A robot's camera rides on the servo that tilts its head. This part joins the two.

Datum: the tilt axis. With the head level the servo's body stands upright on it; mm.
- The servo's front side is 17.8 ahead of the axis. Its mounting flanges face left and right, 28.5 apart over their faces. They have M2.5 threads 15 ahead of the axis, 17 and 34 above it.
- On the same two faces a raised area reaches 11.1 ahead of the axis and must stay free.
- The camera is 28 high, 32 wide and 8 deep, 16 g, centred 25.5 above the axis. Four M2 screws, 12 long, pass through it from the front, at 9 above and below its middle and 8 to each side. They end in nuts 1.6 thick.
- In a fall on the face, the 0.13 kg head lands on the camera.
- Two are needed a year.

The servo offers threads on its two sides and the camera wants a flat seat in front, so I use a short channel that straddles the servo. It is 1.5 mm 5052-H32, laser-cut and folded twice at 1.5 mm inside radius.

Inside it is 28.7 mm wide, 0.2 mm over the flanges, and the screws spring it shut. The flanges stop 11.4 mm ahead of the axis, clear of the raised area.

The base's front face is 23 mm ahead of the axis. That leaves 3.7 mm between sheet and servo. A 12 mm screw through 8 mm of camera and 1.5 mm of sheet stands out 2.5 mm, so nut and screw end stay 1.2 mm off the case. The base is 28 mm high, the same as the camera, and backs it over that whole height when the head lands on it.

The part in CadQuery (millimetres):

```python
"""Camera frame. The origin is the middle of the base's front face, 23 ahead of the tilt axis and 25.5 above it; x is up, y is the robot's left, and z runs back toward the servo."""

import cadquery as cq

THIN = 1.5
PLAY = 0.2  # between a fork or frame and what it straddles; the screws spring it shut
CLEAR = {2: 2.2, 2.5: 2.7, 3: 3.6}  # clearance holes by screw size; M3 is coarse, as those screws cross several folds
LEDGE = 3.5  # the mounting flanges lie this far under the two faces
CASE_SCREW = 2.5

# RX-28
thick, row = 35.5, 15
flange = thick / 2 - LEDGE
rim = row - 3.6  # a bracket may reach in this far from the sides

t, depth, middle = THIN, 23, 25.5
x0, x1 = -14, 14
stations = (17, 34)
CAMERA_HOLES = [(x, y) for x in (-9, 9) for y in (-8, 8)]

half, top = flange + PLAY / 2, depth - rim

# The channel: a base with a flange folded up along each side
inside = (
    cq.Workplane("XY", origin=((x0 + x1) / 2, 0, t))
    .box(x1 - x0, 2 * half, top, centered=(True, True, False))
    .edges("|X and <Z")
    .fillet(t)
)
part = (
    cq.Workplane("XY", origin=((x0 + x1) / 2, 0, 0))
    .box(x1 - x0, 2 * (half + t), top, centered=(True, True, False))
    .edges("|X and <Z")
    .fillet(2 * t)
    .cut(inside)
    .edges("|Y and >Z")
    .fillet(2.5)
)

# Screw holes through both flanges
flange_holes = (
    cq.Workplane("XZ")
    .pushPoints([(x - middle, depth - row) for x in stations])
    .circle(CLEAR[CASE_SCREW] / 2)
    .extrude(half + 2 * t, both=True)
)

# Camera holes through the base
base_holes = (
    cq.Workplane("XY")
    .pushPoints(CAMERA_HOLES)
    .circle(CLEAR[2] / 2)
    .extrude(2 * t, both=True)
)

result = part.cut(flange_holes).cut(base_holes)
```
